In a toy rover's gearbox this plate locates a small motor against the first gear.

Datum: the lower gear pin; y rearwards, z up.
- Two fixed 2 mm steel pins pass through it, at (0, 0) and (0, 15).
- Motor shaft at (−13, 7.5), 15 mm from the upper pin, whose gear it drives. That distance sets the mesh.
- The motor's 6 mm boss is 1.2 mm high. Its pinion, 7.4 mm across, is already pressed on and starts 2.3 mm from the can.
- Gears turn close to the face away from the motor.
- Two cross ties, 2 mm thick, come down from above and set the plate's place along the pins. Each has a notch 2.5 mm deep in its lower edge, whose top is the joint's centre: (−17, 23) and (14.5, −1.5).
- Loads: 1.3 N of tooth force at the lower pin, and a 22 g motor that a ring also holds.
- No glue or tools. 30,000 a year.

The pinion is wider than the boss, so no closed hole can pass over it and then fit. The seat is an open fork instead. It slides in sideways between can and pinion, and at 2 mm the plywood leaves 0.3 mm free there.

The fork opens square to the line from motor to gear. Its two walls therefore set the 15 mm between shafts, and the direction in which the motor could creep doesn't change the mesh much. The slot is 5.98 mm wide at the boss and about 6.4 mm at the rim, to lead it in. Three nibs, on both walls and at the bottom, grip the boss.

Both pin seats have crush nibs too. Two horns carry notches 2.5 mm deep, open at the top, which interlock with the ties' own. One laser cut makes seat, pin holes and notches together, so their spacing doesn't depend on a second set-up.

CAD program (FreeCAD, mm):

```python
"""Motor plate. Its seat is a fork, square to the line of the gears' centres, that slides onto the motor's boss behind the pinion

The sketch's x and y are the brief's y and z, but the origin lies 29.5 mm below the lower gear pin.
"""

import math
import FreeCAD as App
import Part
from FreeCAD import Vector

T = 2  # basswood ply
PLY_SPREAD = 0.1  # the sheets are sanded and graded to this, either way
GRIP = 0.06  # every slot is this much under its tab
NIB, NIB_WIDTH = 0.14, 0.8  # a nib on both walls crushes: 0.34 in all, and 0.14 if tab and slot each stray 0.1
PLAY = 0.2  # running holes
LEAD_IN = 0.3  # on tabs, pins and bores
SHAFT = 2  # steel shafts
SEAT_GRIP, SEAT_NIBS, SEAT_BITE = 0.02, (0, 120, 240), 0.13  # a round seat is this much under size, and its nibs crush so deep


def step(point, angle, along, across=0):
    """The point that lies so far along a direction, and so far to its left."""
    c, s = math.cos(math.radians(angle)), math.sin(math.radians(angle))
    return point + Vector(along * c - across * s, along * s + across * c, 0)


AXLE_Z = 15
DRIVE_AXLE = Vector(0, AXLE_Z, 0)
MODULE = 0.6
PINION_TEETH, WHEEL_TEETH, AXLE_TEETH = 10, 40, 38
STAGE, MOTOR_BEARING = MODULE * (PINION_TEETH + WHEEL_TEETH) / 2, 210
SECOND_PIN = step(DRIVE_AXLE, 90, MODULE * (PINION_TEETH + AXLE_TEETH) / 2 + PLAY / 2)  # the loaded axle rides at the top of its holes
FIRST_PIN = step(SECOND_PIN, 90, STAGE)
MOTOR_AT = step(FIRST_PIN, MOTOR_BEARING, STAGE)
CRADLE_R = 14
CRADLE_EYE_R = 3
FORK_NIBS = 0, 90, 180  # on both walls and at the bottom of the motor plate's fork
MOTOR_TIE_AT, GEAR_TIE_AT, TIE_DEPTH, TIE_HORN = Vector(-17, 52.5, 0), Vector(14.5, 28, 0), 5, 3  # where the ties are half-lapped into the cradle
MOTOR_D = 24.4
MOTOR_BOSS = 6


def outline(points):
    face = Part.Face(Part.makePolygon(points + points[:1]))
    return face.extrude(Vector(0, 0, T))


def tight(span):
    return min(span) + GRIP / 2, max(span) - GRIP / 2


def ply(middle):
    return middle - T / 2, middle + T / 2


def roomy(span):
    """Wide enough for the thickest sheets."""
    spare = PLY_SPREAD * round(abs(span[1] - span[0]) / T) / 2
    return min(span) - spare, max(span) + spare


def nibbed(xs, ys, nib):
    """The corners of a slot with a nib in the middle of its x walls."""
    (left, right), (bottom, top) = xs, ys
    middle = (bottom + top) / 2
    low, high = middle - NIB_WIDTH / 2, middle + NIB_WIDTH / 2
    return [
        Vector(right, bottom, 0), Vector(right, low, 0), Vector(right - nib, middle, 0), Vector(right, high, 0), Vector(right, top, 0),
        Vector(left, top, 0), Vector(left, high, 0), Vector(left + nib, middle, 0), Vector(left, low, 0), Vector(left, bottom, 0),
    ]


def lapping(span, walls):
    """A half lap grips the thickness of its mate."""
    return nibbed(roomy(span), walls, NIB + tight(span)[0] - roomy(span)[0])


def seat_nibs(diameter, at, nibs=SEAT_NIBS):
    """The nibs of a round hole, which crush on a pin, peg or shaft."""
    reach = diameter / 2 - SEAT_BITE + NIB_WIDTH / 2
    nib = Part.makeCylinder(NIB_WIDTH / 2, T, at + Vector(reach, 0, 0))
    return [nib.rotated(at, Vector(0, 0, 1), angle) for angle in nibs]


radius = MOTOR_D / 2 - 2
bore = MOTOR_BOSS
nibs = [MOTOR_BEARING - nib for nib in FORK_NIBS]

upper, lower = MOTOR_TIE_AT, GEAR_TIE_AT
horns = [[step(at, 0, s * TIE_HORN, TIE_DEPTH / 2) for s in (1, -1)] for at in (lower, upper)]
arm = [step(SECOND_PIN, 250, CRADLE_EYE_R), step(lower, 0, TIE_HORN, -TIE_DEPTH), *horns[0], step(lower, 180, TIE_HORN)]
back = [step(SECOND_PIN, 0, CRADLE_EYE_R, CRADLE_EYE_R), step(FIRST_PIN, 0, CRADLE_EYE_R, CRADLE_EYE_R), step(upper, 0, TIE_HORN)]
cradle = outline([step(MOTOR_AT, 290, radius / 2), *arm, *back, *horns[1], step(upper, 180, TIE_HORN), step(MOTOR_AT, 165, radius - 1)])
corners = [e for e in cradle.Edges if e.BoundBox.ZLength > T / 2]
cradle = cradle.makeFillet(0.5, corners)
piece = cradle.fuse(Part.makeCylinder(radius, T, MOTOR_AT)).removeSplitter()

slots = [outline(lapping(ply(at.x), (at.y, at.y + TIE_DEPTH / 2 + 1))) for at in (lower, upper)]

# the fork, with a round bottom that seats the boss
seat_r, mouth = (bore - SEAT_GRIP) / 2, bore / 2 + LEAD_IN
bottom = Part.Arc(Vector(-seat_r, 0, 0), Vector(0, -seat_r, 0), Vector(seat_r, 0, 0)).toShape()
walls = Part.makePolygon([Vector(seat_r, 0, 0), Vector(mouth, CRADLE_R, 0), Vector(-mouth, CRADLE_R, 0), Vector(-seat_r, 0, 0)])
fork = Part.Face(Part.Wire([bottom, *walls.Edges])).extrude(Vector(0, 0, T))
fork.Placement = App.Placement(MOTOR_AT, App.Rotation(Vector(0, 0, 1), MOTOR_BEARING))

pin_holes = [Part.makeCylinder((SHAFT - SEAT_GRIP) / 2, T, at) for at in (FIRST_PIN, SECOND_PIN)]
piece = piece.cut([*slots, fork, *pin_holes])
piece = piece.fuse([*seat_nibs(bore, MOTOR_AT, nibs), *seat_nibs(SHAFT, FIRST_PIN), *seat_nibs(SHAFT, SECOND_PIN)])

result = piece.removeSplitter()
Part.show(result)
```
